Cover for the motor on top of the exoskeleton's hip housing. One design must serve both legs; 100 a year.

Datum: motor axis, z = 0 on the housing's top, which is 40 mm wide and runs from 34 mm ahead of the axis to 44 behind.

- Motor: 40 mm across, up to z = 71. Encoder: 28 mm across, up to z = 82.
- Motor mount: flats 42 mm apart, each with an M3 thread at z = 8. It has two ears with screw heads up to z = 10, at 24 mm ahead and 24 behind, 10 mm off the middle to opposite sides.
- Two cables, 4.8 and 4.4 mm, arrive from behind and are already connected when the cover goes on. Their grommet suits a 14 mm hole in a 1.5 mm wall.
- A thin sensor lead leaves toward the wearer, 14 to 24 mm behind the axis, at the housing's top.

Indoors, wiped clean, and knocked now and then.

With the cables already connected, the cover has to come down over them. The 14 mm grommet hole in the back face, 20 mm up, therefore opens downward through a 10.5 mm slot. Round the hole the wall is thinned to 1.5 mm for the grommet.

At this number a mould would not pay, so it is printed in PA12 powder, with walls of 2 mm and a roof of 3. The shape is a 50 mm round about the motor, drawn out to the housing's ends: forward to cover an ear, backward to a flat face. That leaves 3 mm round the motor, 2 mm over the encoder and 22 mm behind the motor for its leads.

One screw a side holds it. Each has a boss that reaches in to the mount's flat, with the head partly sunk. The sensor lead's notch, 10 mm wide and 9 high, is cut in both sides, so the piece fits either leg.

The model, in build123d:

```python
"""Hip can. The motor axis stands at x = 64, and ahead is toward -x; z = 0 is the housing's top."""

import math
from build123d import *

LEFT, RIGHT = -1, 1
SIDES = {LEFT: "left", RIGHT: "right"}
SCREW_X = 64
FLANGE_D = 44
CAN_SEAT = 25
CAN_POST = 6
CAN_BOSS = {"hip": (FLANGE_D / 2 - 1, CAN_SEAT - 1), "knee": (FLANGE_D / 2 - 1 + CAN_POST, 29)}     # inner face and screw's seat
SKIN = 1.5                          # wall left round the grommet's hole
CABLE_SLOT = 10.5
GROMMET_HOLE = 14
CLEARANCE = {3: 3.4, 4: 4.5, 5: 5.5, 6: 6.6}
X, Y, Z = Vector(1, 0, 0), Vector(0, 1, 0), Vector(0, 0, 1)
CUT = Mode.SUBTRACT


def outline(*corners):
    """A face through corners (x, y) or (x, y, radius)."""
    face = Face(Wire.make_polygon([c[:2] for c in corners]))
    for c in corners:
        if len(c) > 2:
            face = face.fillet_2d(c[2], [face.vertices().sort_by_distance((*c[:2], 0))[0]])
    return face if face.normal_at().Z > 0 else -face


def wrapped(*discs):
    """The face that a band encloses, led anticlockwise round discs (x, y, radius); it passes inside those of negative radius."""
    runs = []
    for a, b in zip(discs, discs[1:] + discs[:1]):
        heading = math.atan2(b[1] - a[1], b[0] - a[0]) - math.asin((b[2] - a[2]) / math.dist(a[:2], b[:2]))
        out = Vector(math.sin(heading), -math.cos(heading))
        runs.append((Vector(a[:2]) + out * a[2], Vector(b[:2]) + out * b[2]))
    edges = []
    for (start, end), (onward, _) in zip(runs, runs[1:] + runs[:1]):
        edges.append(Edge.make_line(start, end))
        if (onward - end).length > 1e-6:
            edges.append(Edge.make_tangent_arc(end, end - start, onward))
    return Face(Wire(edges))


def oblong(x0, x1, y0, y1, radius=0):
    return outline(*[(x, y, radius) if radius else (x, y) for x, y in ((x0, y0), (x1, y0), (x1, y1), (x0, y1))])


def centred(width, height, radius=0, at=(0, 0)):
    return oblong(at[0] - width / 2, at[0] + width / 2, at[1] - height / 2, at[1] + height / 2, radius)


def slab(sketch, axis, a, b, mode=Mode.ADD, at=Location()):
    """Extrudes a sketch from a to b along "x" (drawn in y, z), "y" (in x, z) or "z"."""
    plane, way = {"x": (Plane.YZ, X), "y": (Plane.XZ, Y), "z": (Plane.XY, Z)}[axis]
    extrude(at * Pos(way * min(a, b)) * plane.location * sketch, abs(b - a), dir=heading(at, way), mode=mode)


def heading(frame, way):
    return (frame * Pos(way)).position - frame.position


def facing(point, way):
    """A place whose z points along way."""
    return Plane(Vector(point), z_dir=way).location


def turned(steps, mode=Mode.ADD, at=(Location(),)):
    """Revolves an outline of (diameter, z) or (diameter, z, radius) about z."""
    half = Plane.XZ * outline((0, steps[0][1]), *[(d / 2, *rest) for d, *rest in steps if d], (0, steps[-1][1]))
    solid = revolve(half, Axis.Z, mode=Mode.PRIVATE).solid()
    add([place * solid for place in at], mode=mode)


def holes(points, out, steps):
    turned(steps, CUT, [facing(p, out) for p in points])


def counterbored(points, out, d, depth, head, sunk):
    holes(points, out, [(head, 0), (head, -sunk), (d, -sunk), (d, -depth)])


def rim(part, axis, end):
    """The outer edges of the first (0) or last (-1) face along an axis."""
    return part.faces().filter_by(axis).sort_by(axis)[end].outer_wire().edges()


HIP_TAIL = (108, 76)  # x of the housing's back end; the second figure is not used here


def can_screw_bosses(joint):
    inside, seat = CAN_BOSS[joint]
    for side in SIDES:
        slab(centred(11, 14, at=(SCREW_X, 7)), "y", side * inside, side * seat)
        counterbored([(SCREW_X, side * 35, 8)], Y * side, CLEARANCE[3], 15, 6.6, 35 - seat)


HIP_CAN_BACK, HIP_CAN_GLAND = HIP_TAIL[0], 20

shape = lambda wall: wrapped(*[(x, y, r - wall) for x, y, r in ((39, -11, 9), (SCREW_X, 0, CAN_SEAT), (HIP_CAN_BACK - 8, -12, 8),
                                                                (HIP_CAN_BACK - 8, 12, 8), (SCREW_X, 0, CAN_SEAT), (39, 11, 9))])
with BuildPart() as part:
    slab(shape(0), "z", 0, 87)
    fillet(rim(part, Axis.Z, -1), 4)
    slab(shape(2), "z", 0, 84, CUT)
    can_screw_bosses("hip")
    holes([(HIP_CAN_BACK, 0, HIP_CAN_GLAND)], X, [(GROMMET_HOLE, 0), (GROMMET_HOLE, -SKIN), (GROMMET_HOLE + 3, -SKIN), (GROMMET_HOLE + 3, -3)])
    slab(centred(8, CABLE_SLOT, at=(HIP_CAN_BACK, 0)), "z", 0, HIP_CAN_GLAND, CUT)
    slab(oblong(78, 88, -5, 9, 3), "y", -30, 30, CUT)  # notches for the sensor lead, one a side

result = part.part
```
